The hub joins a subsea arm's rotating wrist shaft to its jaw block and guides the push rod that works the jaws.

Datum: the front face of the shaft's flange, millimetres forward.
- Shaft flange: 46 diameter, six M5 threads on a 36 circle. Its pilot, 25.95 diameter, reaches 6 forward and holds a rod seal that must be kept in.
- A fixed nose, 48 diameter, ends at −9; the fixed face behind it is at −15.
- Push rod: 12 diameter, sliding 16.5. Bush 12 × 14 × 10; wiper 12 × 18 × 4.
- Jaw block: 97 × 58, rear face at 19, bored 43, with M5 screws at (±35, ±23).
- A zinc anode, 16 diameter with an M5 screw, beside the jaw block.
- Torque 25 N m; bending 260 N m in a snag.
- Seawater; 40 a year.

Everything here is round and on one axis, so the hub is turned from a sawn 6061-T6 blank, then drilled and anodised. The anode's seat, the five M5 threads and the six seats under the screw heads are masked, since the anode protects only what it touches through bare metal.

At the rear a skirt, 54 mm outside and 49 mm inside, reaches back over the fixed nose with 0.5 mm of radial gap. It ends 2 mm from the face behind, so without rubbing it keeps line and grit thicker than 0.5 mm off the shaft's seals. Finer sand gets in, and is left to the shaft's dirt lip.

The bore fits the shaft's pilot, and its floor lies 0.1 mm ahead of it: the flange faces meet first, and the floor still keeps the rod seal in. Bush and wiper sit ahead of that floor.

The six M5 screws stand in deep counterbores with 8 mm of metal under their heads. In a snag the worst takes 4 × 260 / (6 × 0.036) = 4.8 kN.

The front flange is 11 mm thick and threaded for the jaw block, which a 42.95 mm spigot centres. Its 92 mm diameter gives the anode a place beside the block.

CAD program (build123d, mm):

```python
"""Wrist hub. Its skirt shrouds the fixed nose. z points forward; the front face of the shaft's flange, the brief's datum, lies at z = 231."""

import math
from build123d import *

LEAD = 0.5  # lead-in chamfer of bores, pins and spigots
RUN = 0.05  # running play, off the shaft
CLEAR = {2.5: 2.7, 3: 3.4, 4: 4.5, 5: 5.5, 6: 6.6, 8: 9}
NOSE_D = 48
PUSH_D = 12
PUSH_WIPER = (12, 18, 4)
PUSH_BUSH = (12, 14, 10)
HUB_D, HUB_REAR, HUB_FLANGE_D, HUB_FLANGE, HUB_FRONT = 54, 218, 92, 239, 250
HUB_FLOOR = 231
HUB_PCD = 36
HUB_PILOT = (26, 6)
HUB_SPIGOT = (43, 2.5)
HUB_GROOVE = (243, 1.5, 1)  # round the flange's rim: place, width, depth
HUB_ANODE = (0, -37.5)
JAW_SCREWS = [(x, y) for x in (-35, 35) for y in (-23, 23)]


def turn(point, degrees, origin=(0, 0)):
    c, s = math.cos(math.radians(degrees)), math.sin(math.radians(degrees))
    return (origin[0] + point[0] * c - point[1] * s, origin[1] + point[0] * s + point[1] * c)


def circle_of(diameter, angles, centre=(0, 0)):
    return [turn((diameter / 2, 0), a, centre) for a in angles]


HUB_HOLES = circle_of(HUB_PCD, range(0, 360, 60))
WAYS = {"+X": (1, 0, 0), "-X": (-1, 0, 0), "+Y": (0, 1, 0), "-Y": (0, -1, 0), "+Z": (0, 0, 1), "-Z": (0, 0, -1)}


def on(way, level, *points):
    """Places on a face that looks that way; the points give the other two coordinates, in the order x, y, z."""
    k = "XYZ".index(way[1])
    return [Location(Plane((*p[:k], level, *p[k:]), x_dir=(0, 1, 0) if k == 0 else (1, 0, 0), z_dir=WAYS[way])) for p in points or [(0, 0)]]


def polygon(points, mode=Mode.ADD):
    area = sum(a[0] * b[1] - b[0] * a[1] for a, b in zip(points, [*points[1:], points[0]]))
    return Polygon(*(points if area > 0 else points[::-1]), align=None, mode=mode)


def profile(*corners):
    """Half the section of a round piece, as (diameter, z); a third number chamfers that corner."""
    spots, points = [Vector(c[0] / 2, c[1]) for c in corners], []
    for k, corner in enumerate(corners):
        neighbours = (spots[k - 1], spots[(k + 1) % len(spots)])
        points += [spots[k] + (n - spots[k]).normalized() * corner[2] for n in neighbours] if len(corner) > 2 else [spots[k]]
    with BuildSketch(Plane.XZ) as half:
        polygon([(p.X, p.Y) for p in points])
    return half.sketch


def sink(*corners):
    """Cuts a round hole of that section down from each current place."""
    add(Solid.revolve(profile((0, 0), *corners, (0, corners[-1][1])).face(), 360, Axis.Z), mode=Mode.SUBTRACT)


def drilled(d, depth):
    sink((d, 0), (d, -depth))


floor, end, spigot, skirt = HUB_FLOOR + HUB_PILOT[1] + 0.1, HUB_FRONT + HUB_SPIGOT[1], HUB_SPIGOT[0] - RUN, NOSE_D + 1
wiper, bush, bore = end - PUSH_WIPER[2], end - PUSH_WIPER[2] - PUSH_BUSH[2], PUSH_D + 0.5
groove, wide, deep = HUB_GROOVE
with BuildPart() as hub:
    revolve(profile((bore, floor), (HUB_PILOT[0], floor), (HUB_PILOT[0], HUB_FLOOR, LEAD), (skirt, HUB_FLOOR), (skirt, HUB_REAR, LEAD), (HUB_D, HUB_REAR, 1), (HUB_D, HUB_FLANGE),
                    (HUB_FLANGE_D, HUB_FLANGE, 1.5), (HUB_FLANGE_D, groove), (HUB_FLANGE_D - 2 * deep, groove), (HUB_FLANGE_D - 2 * deep, groove + wide), (HUB_FLANGE_D, groove + wide),
                    (HUB_FLANGE_D, HUB_FRONT, 1), (spigot, HUB_FRONT), (spigot, end, LEAD), (PUSH_WIPER[1], end, LEAD), (PUSH_WIPER[1], wiper),
                    (PUSH_BUSH[1], wiper, LEAD), (PUSH_BUSH[1], bush), (bore, bush)), Axis.Z)
    with Locations(*on("+Z", end, *HUB_HOLES)):
        drilled(CLEAR[5], end - HUB_FLOOR)
        drilled(9.5, end - HUB_FLANGE)
    with Locations(*on("+Z", HUB_FRONT, *JAW_SCREWS, HUB_ANODE)):
        drilled(5, HUB_FRONT - HUB_FLANGE)  # M5

result = hub.part
```
